- Holds a small round air cylinder upright beside a rail; the cylinder lifts and lowers a roller.
- Datum: centre of the cylinder's shoulder; z up along its rod, y away from the rail, mm.
- Cylinder nose above the shoulder: M12×1.25, 12 long, with a locknut 6 thick and 18 across flats. The body hangs below.
- Rail flank at y −25, with M4 threads at x 0, z 24.5 and 32.5.
- A slide passes overhead with its underside at z 37.
- The deck, from z 7 to 19, is open from x −25 to 53 and up to y 31.
- Thrust 24 N up at the rod, 20 N on the return, every time the roller moves.
- Shop air and dry surroundings; 150 a year.

The cylinder's shoulder lies below the deck and the rail's threads above, so the bracket is an L that reaches down through the opening. It is milled from 6061 and anodised.

- **Shelf.** 6 mm thick: the nose is 12 mm long and the locknut takes the other 6 mm. The hole is 12.2 mm.
- **Web.** 8 mm thick and 36.5 mm high, which leaves 0.5 mm under the slide. Two 4.5 mm holes take the M4 screws.
- **Width.** 24 mm, more than the nut and well inside the opening.

The thrust acts 17 mm from the web: 24 × 17 / (24 × 6²/6) = 2.8 MPa. The nose and nut set the size, not strength. A 4.5 mm radius fills the inner corner and stays clear of the nut.

CAD program (CadQuery, mm):

```python
"""Cylinder bracket. Origin: the roller cylinder's shoulder."""

import cadquery as cq

CLEAR = {3: 3.4, 4: 4.5, 5: 5.5, 6: 6.6}
BASE_Z = 40
BASE_H = 88
DECK_Z = BASE_Z + BASE_H
RAIL_W = 25
RAIL_H = 27
RAIL_TOP = DECK_Z + RAIL_H
GROOVE_H = 1
TAPE_Z = RAIL_TOP - GROOVE_H
REAR_Y = -6
RAIL_BACK = REAR_Y + RAIL_W
CRANK_Y = 44
PEN_Z, PEN_SHELF, PEN_SCREWS_Z = 109, 6, (133.5, 141.5)
ANVIL_H = 8
ANVIL_Z = TAPE_Z - ANVIL_H

back, top = RAIL_BACK - CRANK_Y, ANVIL_Z - 0.5 - PEN_Z

part = (
    cq.Workplane("YZ")
    .polyline([(back, 0), (12, 0), (12, PEN_SHELF), (back + 8, PEN_SHELF), (back + 8, top), (back, top)])
    .close()
    .extrude(12, both=True)
    .edges("|X")
    .edges(cq.selectors.NearestToPointSelector((0, back + 8, PEN_SHELF)))
    .fillet(4.5)
)

cylinder_hole = cq.Workplane("XY").circle(12.2 / 2).extrude(PEN_SHELF)
screw_holes = (
    cq.Workplane("XZ", origin=(0, back, 0))
    .pushPoints([(0, z - PEN_Z) for z in PEN_SCREWS_Z])
    .circle(CLEAR[4] / 2)
    .extrude(-8)
)

result = part.cut(cylinder_hole).cut(screw_holes)
```
